- Role: joins a suction hose to the rear of a vacuum cleaner's hand grip, and lets the hose turn there so it doesn't kink.
- Datum: the grip's rear end, z = 0, on the common axis; z runs toward the hose.
- Grip: two shells that close round the cuff. Bore 40 mm, with two inner ribs of 36.5 mm bore centred at z = −2 and −7.6, each 1.8 mm wide at its edge.
- Hose: 47 mm outside, 44 mm bore, glued in.
- Airway: at least 30 mm clear.
- Load: 63 N of pull, if someone lifts the machine by its hose.
- Annual quantity: 100,000.

A pull of 63 N has to cross a joint that still turns. Because the grip closes round the cuff, a plain collar can hold it and no snap is needed. I mould it in ABS, which glues well, parted along its axis with a core from each end.

The neck is 36 mm across and runs in the 36.5 mm ribs. Behind the inner rib sits a collar of 38.4 mm. It overlaps the rib by a ring of π × (19.2² − 18.25²) = 112 mm², so the pull makes only 0.6 MPa. A shoulder outside the grip takes push.

The hose goes 24 mm deep into a socket that opens from 47.1 to 47.7 mm, up to a stop. That gives about 3,500 mm² for glue. The bore never falls below 31.6 mm, and it widens toward the hose. Outside, the cuff swells to 52 mm.

CAD program (FreeCAD, mm):

```python
"""Cuff."""

import FreeCAD as App
import Part
from FreeCAD import Vector

HOSE_R = 23.5
CUFF_SEAT = 20


def turned(*profile):
    """A profile of (radius, z) revolved about z."""
    points = [Vector(r, 0, z) for r, z in profile]
    face = Part.Face(Part.makePolygon(points + points[:1]))
    return face.revolve(Vector(0, 0, 0), Vector(0, 0, 1), 360)


result = turned(
    (16.1, -11.6),
    (19.2, -11.4),
    (19.2, -9.2),
    (18, -9),
    (18, 0.2),
    (21.8, 0.5),
    (22.6, 3),
    (26, 16),
    (26, 44),
    (HOSE_R + 0.35, 44.4),
    (HOSE_R + 0.05, CUFF_SEAT),
    (22.6, CUFF_SEAT),
    (22.4, 12),
    (19.9, 3),
    (15.8, 2.6),
)
Part.show(result)
```
